This plate closes the cable box at the back of a robot's base and carries two heavy-duty sockets, which fitters plug and unplug by hand. From the centre of the box's face, which is 216 by 120 mm with an opening of 190 by 92 mm, M5 threads lie at x = ±100.5 and z = −42, 0 and 42 mm, and four M4 threads at x = −57 ± 28 and z = ±52 mm hold a separate small battery plate, 74 by 114 mm, whose gear behind it (58 by 78 mm) must come out without moving the sockets. Each socket needs a cut-out of 35 by 65 mm and four M4 screws at 32 by 83 mm, has a foot 43 mm wide, and takes a hood 57 mm across; 1,200 plates a year, in a dusty welding shop.

All features lie in one plane, so this is a laser-cut sheet of mild steel, then tapped, masked and painted. It measures 214 by 116 mm and overlaps the opening by 12 mm on every side.

The battery plate fixes one end. Its opening is 64 by 84 mm, which passes the gear and leaves the small plate 5 mm of overlap at the sides. The battery plate's screws go through 4.5 mm holes into the box, so they also help to hold this plate.

The sockets take the rest of the width, at x = 9 and 73 mm. At 64 mm apart their hoods clear each other by 7 mm. The inner hood passes the battery plate by only 0.5 mm, and the outer socket's foot clears the M5 heads by under 2 mm, so there is no room to spare.

Thickness is 4 mm, because the sockets' M4 screws are tapped into the sheet itself and get more than five turns. DC01, the usual steel for such plates, is normally rolled only up to 3 mm, so the sheet is hot-rolled, pickled S235.

One of the sockets carries 200 V, and a plate painted all over has fouled threads and no sure earth. So before painting, the eight M4 threads are plugged, and a spot 10 mm across is masked round each M5 hole on the outside. The 8.5 mm heads of the M5 screws then sit on bare steel and join it to the earthed base, whose designer is asked to keep its six M5 threads free of paint too. Liquid gasket, which is not drawn, goes under this plate and the battery plate to keep the dust out.

CAD program (build123d, mm):

```python
"""Connector plate, seen from outside: x runs to the right, the z of the box's face is y here, and the plate lies on that face at z = 0.
BASE_HOLES counts x the other way, and heights from the base's underside.
Hot-rolled, pickled S235. Before painting, mask the M4 threads and, on the outside, a spot 10 across round each M5 hole: the screws there earth the plate."""

import math
from collections import namedtuple
from build123d import *

UP = (Align.CENTER, Align.CENTER, Align.MIN)
DOWN = (Align.CENTER, Align.CENTER, Align.MAX)
WAY = {"+X": (1, 0, 0), "-X": (-1, 0, 0), "+Y": (0, 1, 0), "-Y": (0, -1, 0), "+Z": (0, 0, 1), "-Z": (0, 0, -1)}
PIPE_1_8 = 9.728
Holes = namedtuple("Holes", "side level at d depth tapped recess frame slots", defaults=(False, None, Location(), 0))


def polar(radius, angle, centre=(0, 0)):
    return centre[0] + radius * math.cos(math.radians(angle)), centre[1] + radius * math.sin(math.radians(angle))


def ring(diameter, count, start=0, centre=(0, 0)):
    return [polar(diameter / 2, start + 360 * k / count, centre) for k in range(count)]


def corners(width, height, centre=(0, 0)):
    return [(centre[0] + a * width / 2, centre[1] + b * height / 2) for a, b in ((1, 1), (-1, 1), (-1, -1), (1, -1))]


def zero_mark(side, level, spot, frame=Location(), depth=2):
    """A dimple on each side of a joint; the two line up at the axis's zero, which tells the encoder its turn"""
    return Holes(side, level + 0.5 * sum(WAY[side]), [spot], 2, depth, frame=frame)


BASE_DOWEL = (10, 24)
SLOT_PLAY = 2  # a dowel's slot is this much longer than wide
RISER_W = 320
PAD_INSET = 20
BASE_BOLTS = RISER_W - 2 * PAD_INSET
BASE_DOWEL_AT = (108, 144)  # and opposite
CASE_FACE = 84
CASE_POCKET = 19
Cycloid = namedtuple("Cycloid", "carrier body flange pcd carrier_screw case_screw module pinion wheel screws first_screw dowels")
SIZE_42 = Cycloid(100, 130, 160, 146, 10, 8, 1, 17, 51, 10, 18, 2)  # 120 to 1
CASE_SCREWS = 12
CLEARANCE = {3: 3.4, 4: 4.5, 5: 5.5, 6: 6.6, 8: 9, 10: 11, 16: 18}
Clip = namedtuple("Clip", "d reach")
CLIP_16 = Clip(16, 15)
LOOP_R, LOOP_ANGLE, LOOP_CLIP_LIFT = 122, 45, 2  # the harness's rolling loop in the base
LOOP_GAP_ANGLE = 80
LOOP_SCREWS = [polar(LOOP_R + CLIP_16.reach, LOOP_GAP_ANGLE + angle) for angle in (60, 140, 220, 300)]
STOP_SEAT = (19.99, 33)
STOP_PAD_D = 40
BASE_T = 20
BASE_H = 146
BASE_R = 166
BOX_Y = 232
BOX_TOP = 140
BOX_MID = 80
S_MOTOR_Z = 285
PEDESTAL_Z = S_MOTOR_Z - CASE_FACE
BASE_FLOOR = 18  # ties the pedestal to the drum
DRAIN_X, DRAIN_Y = -59, -168
S_STOP_R, S_MARK = 194, Rot(0, 0, -70)
PORT_X = -86
PORTS_Y = (188, 160)
PORT_Z = 48
EARTH_X = -40
BASE_HOLES = dict(
    anchor=Holes("+Z", BASE_T - 2, corners(BASE_BOLTS, BASE_BOLTS), CLEARANCE[16], BASE_T - 2, recess=(32, 3)),
    tooling=Holes("+Z", BASE_T, corners(288, 216), 8, BASE_T - 6),  # hold the casting on the mill
    pocket=Holes("+Z", PEDESTAL_Z, [(0, 0)], SIZE_42.body, CASE_POCKET),
    case=Holes("+Z", PEDESTAL_Z, ring(SIZE_42.pcd, CASE_SCREWS, 15), 8, 17, True),
    grease=Holes("+Z", PEDESTAL_Z - CASE_POCKET, ring(80, 2), PIPE_1_8, 10, True),
    ports=Holes("-X", PORT_X - 23, [(y, PORT_Z) for y in PORTS_Y], PIPE_1_8, 23, True),
    hoses=Holes("+Y", 84, [(x, PORT_Z) for x in (-2, -22)], 12, 18),
    earth=Holes("+Y", BOX_Y - 18, [(EARTH_X, PORT_Z)], 5, 11, True, (26, 3)),
    pad=Holes("+Z", BOX_TOP - 9, [(0, S_STOP_R)], *STOP_SEAT, recess=(STOP_PAD_D + 1, 10)),
    dowel=Holes("-Z", 0, corners(2 * BASE_DOWEL_AT[0], 2 * BASE_DOWEL_AT[1])[::2], BASE_DOWEL[0] + 0.03, BASE_DOWEL[1] / 2 + 1),
    mark=zero_mark("+X", BASE_R - 2.5, (0, BASE_H - 6), S_MARK),
    clip=Holes("-Z", 0, [polar(LOOP_R + CLIP_16.reach, LOOP_ANGLE)], 5, BASE_FLOOR + LOOP_CLIP_LIFT, True),
    loop_plate=Holes("-Z", 0, LOOP_SCREWS, 4, BASE_FLOOR, True),
    plate=Holes("+Y", BOX_Y, [(x, BOX_MID + z) for x in (-100.5, 100.5) for z in (-42, 0, 42)], 5, 11, True),
    drain=Holes("-Y", DRAIN_Y + 2, [(DRAIN_X, BASE_T)], PIPE_1_8, 24, True, (22, 4)))
PANEL, PANEL_T = (214, 116), 4
SOCKETS_X = (73, 9)
SOCKET_CUTOUT = (35, 65)
SOCKET_SCREWS = (32, 83)
BATTERY_X = -57
BATTERY_OPENING = (64, 84)
PANEL_HOLES = Holes("+Z", PANEL_T, [p for x in SOCKETS_X for p in corners(*SOCKET_SCREWS, (x, 0))], 4, PANEL_T, True)
BATTERY_SCREWS = corners(56, 104)
BASE_HOLES["battery"] = Holes("+Y", BOX_Y, [(x - BATTERY_X, BOX_MID + z) for x, z in BATTERY_SCREWS], 4, 10, True)


def places(holes, lift=0):
    """The mouth of each hole, lifted off its face, with z pointing out."""
    out, k = Vector(WAY[holes.side]), "XYZ".index(holes.side[1])
    return [holes.frame * Plane(Vector(*p[:k], holes.level, *p[k:]) + out * lift, z_dir=out).location for p in holes.at]


def dowel_slots(pair):
    mouths = [place.position for place in places(pair)]
    with BuildSketch(mode=Mode.PRIVATE) as slot:
        SlotCenterToCenter(SLOT_PLAY, pair.d)
    for mouth in mouths[:pair.slots]:
        extrude(Plane(mouth, x_dir=mouths[1] - mouths[0], z_dir=WAY[pair.side]) * slot.sketch, -pair.depth, mode=Mode.SUBTRACT)


def drill(*sets):
    for pair in (holes for holes in sets if holes.slots):
        dowel_slots(pair)
    for holes in (holes for holes in sets if holes.at[holes.slots:]):
        with Locations(*places(holes)[holes.slots:]):
            if holes.recess:
                Cylinder(holes.recess[0] / 2, holes.recess[1], align=UP, mode=Mode.SUBTRACT)
            Cylinder(holes.d / 2, holes.depth, align=DOWN, mode=Mode.SUBTRACT)


def cut_circles(points, diameter):
    with Locations(*points):
        Circle(diameter / 2, mode=Mode.SUBTRACT)


with BuildPart() as plate:
    with BuildSketch():
        RectangleRounded(*PANEL, 6)
        with Locations(*[(x, 0) for x in SOCKETS_X]):
            RectangleRounded(*SOCKET_CUTOUT, 2, mode=Mode.SUBTRACT)
        with Locations((BATTERY_X, 0)):
            RectangleRounded(*BATTERY_OPENING, 3, mode=Mode.SUBTRACT)
        cut_circles([(x, z - BOX_MID) for x, z in BASE_HOLES["plate"].at], CLEARANCE[5])
        cut_circles([(x + BATTERY_X, y) for x, y in BATTERY_SCREWS], CLEARANCE[4])
    extrude(amount=PANEL_T)
    drill(PANEL_HOLES)

result = plate.part
```
